Upper half of the suction chamber and two gear housings in a window robot, 60,000 a year. Datum: the glass under the middle, z upward.

- Chassis: sealing face z 30, for a foam gasket 1.5 mm thick, and twelve screw bosses, tops z 31, on which the lid rests; it holds the lower ends of shafts and pins. Two 3 mm pegs at ±(95.3, -41.9).
- Disc shafts (±73, 0): bearings 16 across, z 31 to 36.
- Gear pins, 3 mm, ±(39, -7.5), tops z 42, pushed by up to 18 N, carry wheels 36.2 across, z 36 to 42.
- Motors, 27.7 across: axis z 39, x 59.4, y 11 to 49; the other end is turned by 180°. Each needs cooling for 8 W. The shaft's end bearing, 7 x 3.5, at y -18 to -21.5, thrusts 13 N both ways.
- Fan above: gasket face z 45, eye 25.8 across at z 45.7.
- Board over the -x disc, z 40; battery over the other.

Suction 3.45 kPa. No shimming.

Everything above the gears has to line up with the chassis, so I put it in one ABS moulding. A 2 mm plate at z 31 carries a round plenum, and beside it a housing for each drive.

As moulded, the places of the bearings and pins would vary too much to fit without shims. Their seats (15.92) and sockets (3.04) are finished in one clamping, together with a hole and a slot for the pegs. The slot takes up what difference in length remains.

The worm shaft's bearing sits in a slot open from below, whose two lips take the thrust either way. Six vents over each motor let cooling air in. In the plenum's roof a rounded funnel, 21 mm wide, leads air into the fan. Its lip reaches 1.5 mm into the impeller's eye. Ribs under the plate stiffen it round each upper bearing, and posts and fences hold board and battery.

The part in CadQuery (millimetres):

```python
"""Chamber lid."""

from math import atan2, cos, degrees, radians, sin, sqrt, tan
import cadquery as cq

WALL, RIB, DRAFT = 2, 1.3, 0.7
PILOT, CLEAR, BOSS = 2.3, 3.3, 6  # for ISO 7049 ST2.9 tapping screws
DISC_X = 73
SPUR_M, PINION_TEETH, PINION_SHIFT, GEAR_TEETH = 0.8, 11, 0.4, 75
WORM_M, WORM_STARTS, WHEEL_TEETH, HELIX = 0.6, 2, 57, 12  # normal module; worm and wheel are right-handed
WORM_D, WHEEL_D = WORM_STARTS * WORM_M / sin(radians(HELIX)), WHEEL_TEETH * WORM_M / cos(radians(HELIX))
WORM_LENGTH = 11
WORM_NECK = 5
SPUR_CENTRES = SPUR_M * ((PINION_TEETH + GEAR_TEETH) / 2 + PINION_SHIFT) + 0.08
CLUSTER_Y = -7.5
CLUSTER_X = -sqrt(SPUR_CENTRES**2 - CLUSTER_Y**2)
MOTOR_X = CLUSTER_X + (WHEEL_D + WORM_D) / 2 + 0.05
MOTOR_Y = 11
MOTOR_Z = 39
MOTOR_D = 27.7
MOTOR_LENGTH = 38
MOTOR_BOSS_D = 10
CRADLE_Y = (34, 44)
PIN_D, PIN_Z, PIN_LENGTH, PIN_END_ROOM = 3, 12, 30, 1
PIN_SOCKET_D = PIN_D + 0.04
WHEEL_W = 6
WHEEL_WEB = 2.2
WHEEL_Z = MOTOR_Z - WHEEL_W / 2
PIN_SOCKET_Z, PIN_SOCKET_END = WHEEL_Z + WHEEL_WEB + 0.3, PIN_Z + PIN_LENGTH + PIN_END_ROOM
WORM_BEARING_D, WORM_BEARING_W, WORM_BEARING_Y = 7, 3.5, CLUSTER_Y - WORM_LENGTH / 2 - WORM_NECK  # bearing 692X
MOTOR_SHAFT = 34.5
BEARING_D = 16
BEARING_W = 5
SEAT_D = BEARING_D - 0.08  # cut after moulding, in one set-up with the gear pins' sockets and the hole and slot for the chassis's pegs
WELL_R = 41
LID_Z = 31
PLENUM_R = 39
PLENUM_Z = 45
INLET_R = 10.5
DUCT = (-65, 0, -40, 29)
POCKET_W = 29
POCKET_Y = 54.5
GASKET_W = 3.4
GEAR_ROOM_R, WHEEL_ROOM_R, WORM_ROOM_W, LIP_W = 31.6, 18.8, 7.8, 5.4
VENT_X, VENT_Y, VENT_W = (-5, 0, 5), ((16, 30), (36, 42)), 2.2  # cooling air comes in over each motor
LID_SCREW_R = 47.5
PEG_D = 3
PEG_PLAY = 0.12
PEG_SLOT = 1
TOP_BEARING_Z = LID_Z
EYE_R = 13
HOOD_R = 38
HOOD_Z = 46
MAIN_BOARD_Z = 40
MAIN_HOLES, MAIN_REST = [(-35, -13), (-11, -34), (-1.5, 37.2)], (24, 30, 46)
BATTERY = (29.5, 56, 29.5)
BATTERY_GAP = 10.4
BATTERY_TURN = 12
NIPPLE_AT = (-19.5, 38.2)
NIPPLE_Z = 39


def polar(r, angle, x=0):
    return x + r * cos(radians(angle)), r * sin(radians(angle))


def both_ends(points):
    return [*points, *[(-x, -y) for x, y in points]]


def spot(at, turn=0):
    """A place in plan, turned about z."""
    return cq.Location((at[0], at[1], 0), (0, 0, 1), turn)


ENDS = [spot((-DISC_X, 0), 180), spot((DISC_X, 0))]  # disc A, disc B
LID_SCREWS = both_ends([*[polar(LID_SCREW_R, a, DISC_X) for a in (-100, -36, 22, 80)], polar(46.5, 52), (40, -47)])
LID_PEGS = both_ends([polar(LID_SCREW_R, -62, DISC_X)])
PEG_SLOT_TURN = degrees(atan2(*LID_PEGS[0][::-1]))
HOOD_SCREWS = both_ends([polar(44.5, 80), polar(44.5, 135)])
MAIN_SCREWS = [(x - DISC_X, y) for x, y in MAIN_HOLES]
BATTERY_AT = spot((DISC_X, 0), BATTERY_TURN) * spot((BATTERY_GAP + BATTERY[0] / 2, 0))


def placed(places, *tools):
    """Every tool at every one of the places."""
    return cq.Workplane().newObject([tool.val().moved(place) for place in places for tool in tools])


def turned(corners):
    """A section (r, z) revolved about z."""
    return cq.Workplane("XZ").polyline(corners).close().revolve(360, (0, 0, 0), (0, 1, 0))


def pin(d, z0, z1, draft=DRAFT):
    """A boss or core pin, d across at z0, that narrows toward z1."""
    return turned([(0, z0), (d / 2, z0), (d / 2 - abs(z1 - z0) * tan(radians(draft)), z1), (0, z1)])


def pilot(mouth, end):
    """A deep cored hole for a tapping screw."""
    return pin(PILOT + 0.1, mouth, end, 0.6)


def block(x0, x1, y0, y1, z0, z1, radius=0, draft=DRAFT):
    """A rib, pad or pocket, x0..x1 by y0..y1 at z0, that narrows toward z1."""
    plan = cq.Sketch().rect(x1 - x0, y1 - y0)
    if radius:
        plan = plan.vertices().fillet(radius)
    base = cq.Plane(((x0 + x1) / 2, (y0 + y1) / 2, z0), (1, 0, 0), (0, 0, z1 - z0))
    return cq.Workplane(base).placeSketch(plan).extrude(abs(z1 - z0), taper=draft)


def chamber_outline(grow):
    """The chamber in plan: the fan's plenum, and at each end a duct, a well and the motor's pocket."""
    x0, x1, y0, y1 = DUCT
    z0, z1, out = LID_Z, LID_Z + WALL, grow + 1
    well = pin(2 * (WELL_R + out), z0, z1, 0)
    duct = block(x0 - out, x1 + out, y0 - out, y1 + out, z0, z1, 7 + grow, 0)
    pocket = block(MOTOR_X - POCKET_W / 2 - out, MOTOR_X + POCKET_W / 2 + out, -out, POCKET_Y + out, z0, z1, 2 + out, 0)
    chamber = pin(2 * (PLENUM_R + out), z0, z1, 0).union(placed(ENDS, well, duct, pocket))
    return chamber.faces("<Z").wires().val().offset2D(-1)


def wheel_room(grow, z0, z1, draft=DRAFT):
    return pin(2 * (WHEEL_ROOM_R + grow), z0, z1, draft).translate((CLUSTER_X, CLUSTER_Y, 0))


def motor_can():
    return cq.Workplane("XZ").center(MOTOR_X, MOTOR_Z).circle(MOTOR_D / 2).extrude(-60)


def hump(grow):
    """The room over one drive motor, grown by a wall."""
    r, y0, y1 = MOTOR_D / 2 + 0.4 + grow, MOTOR_Y - 0.5 - grow, MOTOR_Y + MOTOR_LENGTH + 0.5 + grow
    return (
        cq.Workplane("XZ")
        .polyline([(MOTOR_X - r - 0.2, LID_Z), (MOTOR_X + r + 0.2, LID_Z), (MOTOR_X + r - 0.2, MOTOR_Z + r),
                   (MOTOR_X - r + 0.2, MOTOR_Z + r)])
        .close()
        .extrude(-70)
        .edges("|Y and >Z")
        .fillet(r - 0.3)
        .intersect(block(-60, 20, y0, y1, LID_Z, 60))
    )


def gear_housing(grow):
    """What rises from the lid's plate over one drive: rooms for the wheel, the worm and the motor."""
    top, side = PLENUM_Z - WALL + grow, MOTOR_X + WORM_ROOM_W / 2 + grow
    return (
        wheel_room(grow, LID_Z, top)
        .union(hump(grow))
        .union(block(MOTOR_X - WORM_ROOM_W / 2 - grow, side, MOTOR_Y - MOTOR_SHAFT - 1 - grow, 0, LID_Z, top, 0.5 + grow))
        .union(block(MOTOR_X - 12, side, CLUSTER_Y, MOTOR_Y - 2.5 + grow, LID_Z, top))
        .union(block(MOTOR_X - 14, MOTOR_X - 11.5, 0, MOTOR_Y + 2, LID_Z, top))
        .union(block(MOTOR_X - 12.6 - grow, MOTOR_X + 12.6 + grow, 40, POCKET_Y - 0.4 + grow, LID_Z, top + 1.2, 1 + grow))
    )


def plenum(grow):
    return pin(2 * (PLENUM_R - 0.4 + grow), LID_Z, PLENUM_Z - WALL + grow)


def fork(d, y0, y1):
    """A seat of d on the worm's axis, open downward."""
    r, mouth = d / 2, d / 2 + 0.1
    return (
        cq.Workplane("XZ", origin=(0, y0, 0))
        .moveTo(MOTOR_X - r, MOTOR_Z)
        .lineTo(MOTOR_X - mouth, LID_Z)
        .lineTo(MOTOR_X + mouth, LID_Z)
        .lineTo(MOTOR_X + r, MOTOR_Z)
        .threePointArc((MOTOR_X, MOTOR_Z + r), (MOTOR_X - r, MOTOR_Z))
        .close()
        .extrude(y0 - y1)
    )


plate, top, roof = LID_Z + WALL, TOP_BEARING_Z + BEARING_W, PLENUM_Z - WALL
lid = (
    cq.Workplane("XY", origin=(0, 0, LID_Z))
    .add(chamber_outline(GASKET_W + 0.1))
    .toPending()
    .extrude(WALL)
    .pushPoints(LID_SCREWS + LID_PEGS)
    .circle(4.9)
    .extrude(WALL)
    .pushPoints(HOOD_SCREWS)
    .circle(3.8)
    .extrude(WALL)
    .pushPoints(LID_SCREWS)
    .circle(CLEAR / 2)
    .extrude(WALL, combine="cut")
    # A hole and a slot for the chassis's pegs bring the upper bearings over the lower ones
    .pushPoints(LID_PEGS[:1])
    .circle((PEG_D + PEG_PLAY) / 2)
    .extrude(WALL, combine="cut")
    .pushPoints(LID_PEGS[1:])
    .slot2D(PEG_SLOT + PEG_D + PEG_PLAY, PEG_D + PEG_PLAY, PEG_SLOT_TURN)
    .extrude(WALL, combine="cut")
)
lid = lid.union(plenum(WALL))
lid = lid.union(placed(ENDS, gear_housing(WALL), pin(BEARING_D + 4.4, plate - 1, top + 2.2)))

# A grid of ribs under the main board, a rest under its tongue, and fences for the battery
grid = [(at, sqrt(WELL_R**2 - at**2)) for at in (-26, -13, 0, 13, 26)]
ribs = [(-DISC_X - reach, -DISC_X + 12, at - RIB / 2, at + RIB / 2, 1.5) for at, reach in grid]
ribs += [(at - DISC_X - RIB / 2, at - DISC_X + RIB / 2, -reach, reach, 1.5) for at, reach in grid[:2]]
ribs += [(-DISC_X - RIB / 2, -DISC_X + RIB / 2, 0, WELL_R, 1.5), (DISC_X - RIB / 2, DISC_X + RIB / 2, -WELL_R, 0, 1.5)]
x, y0, y1 = MAIN_REST
ribs += [(x - DISC_X - 0.8, x - DISC_X + 0.8, y0, y1, MAIN_BOARD_Z - plate)]
for *plan, height in ribs:
    lid = lid.union(block(*plan, plate - 0.5, plate + height))
x, y = BATTERY[0] / 2 + 0.3, BATTERY[1] / 2 + 0.4
# the tall one shields it from the power socket, which hangs from the robot's cover
fences = [block(-10, 2, side * (y + 0.8) - 0.8, side * (y + 0.8) + 0.8, plate - 0.5, plate + 9) for side in (1, -1)]
fences += [block(-x - 1.7, -x, -y, -12, plate - 0.5, plate + 24)]
lid = lid.union(placed([BATTERY_AT], *fences))

# Posts for the main board and the fan hood
posts = [spot(at) for at in MAIN_SCREWS]
lid = lid.union(placed(posts, pin(BOSS, plate - 0.5, MAIN_BOARD_Z)))
lid = lid.cut(placed(posts, pilot(MAIN_BOARD_Z, plate - 0.4)))
posts = [spot(at, degrees(atan2(at[1], at[0]))) for at in HOOD_SCREWS]
lid = lid.union(placed(posts, pin(BOSS + 0.2, plate - 0.5, HOOD_Z), block(-5, 0, -0.9, 0.9, plate - 0.5, PLENUM_Z - 1)))
lid = lid.cut(placed(posts, pilot(HOOD_Z, plate - 0.4)))

# Lugs that centre the hood, and so the impeller's eye on the funnel
r = HOOD_R + 2.3
lug = turned([(r - 0.8, plate - 0.5), (r + 2.1, plate - 0.5), (r + 1.9, HOOD_Z + 2.5), (r + 0.7, HOOD_Z + 2.5), (r, HOOD_Z + 1.3),
              (r, PLENUM_Z), (r - 0.8, PLENUM_Z - 1)]).intersect(block(30, 50, -1, 1, plate - 0.5, HOOD_Z + 3))
lid = lid.union(placed([spot((0, 0), 50 + 60 * i) for i in range(6)], lug))

# A wall round each wheel shuts its room off from the plenum; the worm's room ends in a block for its bearing
lid = lid.cut(plenum(0).cut(placed(ENDS, wheel_room(WALL, LID_Z, roof, -DRAFT))))
solid_end = block(MOTOR_X - 8, MOTOR_X + 8, -40, WORM_BEARING_Y + 1.8, roof, LID_Z).cut(wheel_room(0, LID_Z, roof))
lid = lid.cut(placed(ENDS, gear_housing(0).cut(solid_end)))

# Ribs that press the motor into its cradles, and the boss for the gear pin
cradles = [block(MOTOR_X - 15, MOTOR_X + 15, y - 0.8, y + 0.8, 56, MOTOR_Z + 1).intersect(hump(1)).cut(motor_can())
           for y in CRADLE_Y]
lid = lid.union(placed(ENDS, *cradles, pin(7, PLENUM_Z - 1, PIN_SOCKET_Z).translate((CLUSTER_X, CLUSTER_Y, 0))))

# Thin ribs that hold its case endwise, and crush if it is long; vents for its cooling air
front, rear = MOTOR_Y + 0.09, MOTOR_Y + MOTOR_LENGTH - 0.04
ribs = [block(MOTOR_X + x - 0.8, MOTOR_X + x + 0.8, front - 2, front, 53, LID_Z + 3, draft=0.6) for x in (-9.5, 9.5)]
ribs += [block(MOTOR_X - 0.8, MOTOR_X + 0.8, rear, rear + 2, 54, PLENUM_Z, draft=0.6)]
lid = lid.union(placed(ENDS, *[rib.intersect(hump(1)) for rib in ribs]))
vents = [block(MOTOR_X + x - VENT_W / 2, MOTOR_X + x + VENT_W / 2, y0, y1, 50, 57, 1, 0) for x in VENT_X for y0, y1 in VENT_Y]
lid = lid.cut(placed(ENDS, *vents))

# Ribs under the plate carry the suction from the upper bearing
lid = lid.union(placed(ENDS, turned([(8.5, LID_Z + 1), (9.9, LID_Z + 1), (9.8, LID_Z - 5), (8.6, LID_Z - 5)])))
spokes = [end * spot((0, 0), -95 + 215 / 5 * i) for end in ENDS for i in range(5)]
lid = lid.union(placed(spokes, block(9.2, GEAR_ROOM_R - 1, -RIB / 2 - 0.1, RIB / 2 + 0.1, LID_Z + 1, LID_Z - 5)))

# Seats for the upper bearing, the gear pin, the motor's front boss, and the worm's bearing, whose two lips take the thrust
seat = turned([(0, LID_Z), (BEARING_D / 2 + 0.4, LID_Z), (SEAT_D / 2, LID_Z + 0.4), (SEAT_D / 2, top), (6.8, top),
               (6.8, top + 0.6), (0, top + 0.6)])
r, boss, end = PIN_SOCKET_D / 2, PIN_SOCKET_Z, PIN_SOCKET_END
socket = turned([(0, boss), (r + 0.6, boss), (r, boss + 0.6), (r, end), (0, end)]).translate((CLUSTER_X, CLUSTER_Y, 0))
slot = block(MOTOR_X - 5, MOTOR_X + 5, WORM_BEARING_Y - WORM_BEARING_W - 0.12, WORM_BEARING_Y + 0.12, LID_Z, roof, draft=0.55)
bearing = fork(WORM_BEARING_D + 0.04, -30, 0).intersect(slot)
lips = fork(LIP_W, -30, 0).intersect(block(MOTOR_X - 5, MOTOR_X + 5, MOTOR_Y - MOTOR_SHAFT - 1, 0, LID_Z, roof))
lid = lid.cut(placed(ENDS, seat, socket, fork(MOTOR_BOSS_D + 0.04, MOTOR_Y - 2.8, MOTOR_Y + 0.2), bearing, lips))

# Inlet funnel, and the pressure tap
lid = lid.union(pin(2 * EYE_R - 1.4, PLENUM_Z - 1, PLENUM_Z + 2.2))
lid = lid.union(placed([spot(NIPPLE_AT)], pin(3.4, plate - 1, NIPPLE_Z)))
funnel = turned([(0, PLENUM_Z - 3), (INLET_R + 4, PLENUM_Z - 3), (INLET_R + 4, roof), (INLET_R + 0.1, roof),
                 (INLET_R, PLENUM_Z + 3), (0, PLENUM_Z + 3)])
funnel = funnel.edges(cq.selectors.RadiusNthSelector(1)).fillet(3)
lid = lid.cut(funnel).cut(placed([spot(NIPPLE_AT)], pin(1.6, LID_Z, NIPPLE_Z)))

result = lid
```
